On top of a quadcopter's hub sits a battery with its load, strapped down on foam. The part to design is the hard seat under the middle of that foam.

- It is held by four M3 screws with 5.5 mm heads, 15 mm from the hub's centre, one over each of the four arms (at 0, 90, 180 and 270 degrees).
- At each screw it rests on a metal bush with a 7 mm flange. Between the bushes a plastic sheet may come within 0.1 mm of its underside.
- Other screw heads, 5.6 mm across, stand 56 mm from the centre on one pair of arms and 62.5 mm on the other. They must stay free.
- The payload is 0.85 kg and presses with 21 N at full thrust.
- The battery is 45 mm wide and lies along one pair of arms.
- Two a year, for dry use at low cost.

A flat plate does this job, so I laser-cut it from 5052-H32 sheet and tumble it to take off the edges that could cut foam or fingers.

It is a 45 mm square with its corners pointing along the arms. That takes the seat 31 mm out over the arms that the battery lies along, and still leaves the screw heads at 56 mm free. The corners are rounded to 1 mm.

The thickness is 2 mm. Suppose the foam presses only on two opposite corners, with 10.5 N each, 16 mm beyond the screws. The moment is 168 N mm. The plate is about 30 mm wide there after the hole, so its section modulus is 20 mm³ and the stress 8 MPa. It hardly bends, and so keeps off the plastic sheet.

Four 3.4 mm holes clear the M3 screws, and the 5.5 mm heads bear well around them.

The part in OpenSCAD (millimetres):

```openscad
// Hub plate.

$fn = 96;

PLATE_SIDE = 45;
PLATE_CORNER = 1;
PLATE_HOLE = 3.4;  // clearance for M3
HUB_T = 2;
HUB_HOLE_R = 15;
eps = 0.01;

function four_holes(along_x, along_y) =
    [[along_x, 0], [0, along_y], [-along_x, 0], [0, -along_y]];

HUB_HOLES = four_holes(HUB_HOLE_R, HUB_HOLE_R);

module plate(thickness, diameter, centres) {
    difference() {
        linear_extrude(thickness)
            rotate(45)
                offset(r = PLATE_CORNER)
                    square(PLATE_SIDE - 2 * PLATE_CORNER, center = true);
        for (centre = centres)
            translate([centre[0], centre[1], -eps])
                cylinder(d = diameter, h = thickness + 2 * eps);
    }
}

plate(HUB_T, PLATE_HOLE, HUB_HOLES);
```
